- Bottom cover of a 40 kg vacuum pump, which stands on it before it is mounted.
- Datum: pump axis, underside of the cover z = 0.
- Above it: an open cast drum with live mains parts inside. Its rim is a 308 mm circle cut off straight at x = 101.
- Six M6 screws come from below, on a 288 mm circle at ±58, ±103 and ±148°. They pass through this part and the drum into a second drum, and hold all three together.
- Nothing may stand below z = 0 or outside the drum's outline.
- Load: about 400 N standing, plus the pull of the screws.
- Dry indoor air. 400 pieces a year.

The pump has to stand flat, so the screw heads must disappear into the plate. That sets its thickness. A countersink for M6 is 13.44 mm wide and, down to the 6.6 mm hole, 3.4 mm deep. In 5 mm sheet, 1.6 mm of straight hole remains under each head; in 3 mm sheet the cone would break through.

I laser-cut the plate from aluminium 5052-H32 and countersink the six holes afterwards.

The outline follows the drum's but stays 0.5 mm inside it: 153.5 mm radius, with the flat at x = 100.5. No edge stands out to catch a hand, even if plate and drum are slightly out of line.

The rim of the drum carries the standing load directly, near the screws, so the plate needs no ribs.

The part in OpenSCAD (millimetres):

```openscad
// Floor plate.

$fn = 96;

BODY_R = 154;
EDGE = 0.5;
FLOOR_T = 5;
BOLT_R = 144;
FLAT_X = 101;
TIE_D = 6.6;
SINK_D = 13.44;
eps = 0.01;

function polar(r, angles) = [for (a = angles) r * [cos(a), sin(a)]];

TIE_SPOTS = polar(BOLT_R, [-103, -58, 58, 103, 148, -148]);

module drum_outline(grow = 0) {
    r = BODY_R + grow;
    difference() {
        circle(r, $fn = 360);
        translate([FLAT_X + grow, -r]) square(2 * r);
    }
}

// Through hole with a 90 degree countersink at z = 0, opening downwards
module countersunk_hole(d, sink_d, depth) {
    sink_h = (sink_d - d) / 2;
    translate([0, 0, -eps]) {
        cylinder(h = depth + 2 * eps, d = d);
        cylinder(h = sink_h + eps, r1 = sink_d / 2 + eps, r2 = d / 2);
    }
}

difference() {
    linear_extrude(FLOOR_T) drum_outline(-EDGE);
    for (p = TIE_SPOTS)
        translate(p) countersunk_hole(TIE_D, SINK_D, FLOOR_T);
}
```
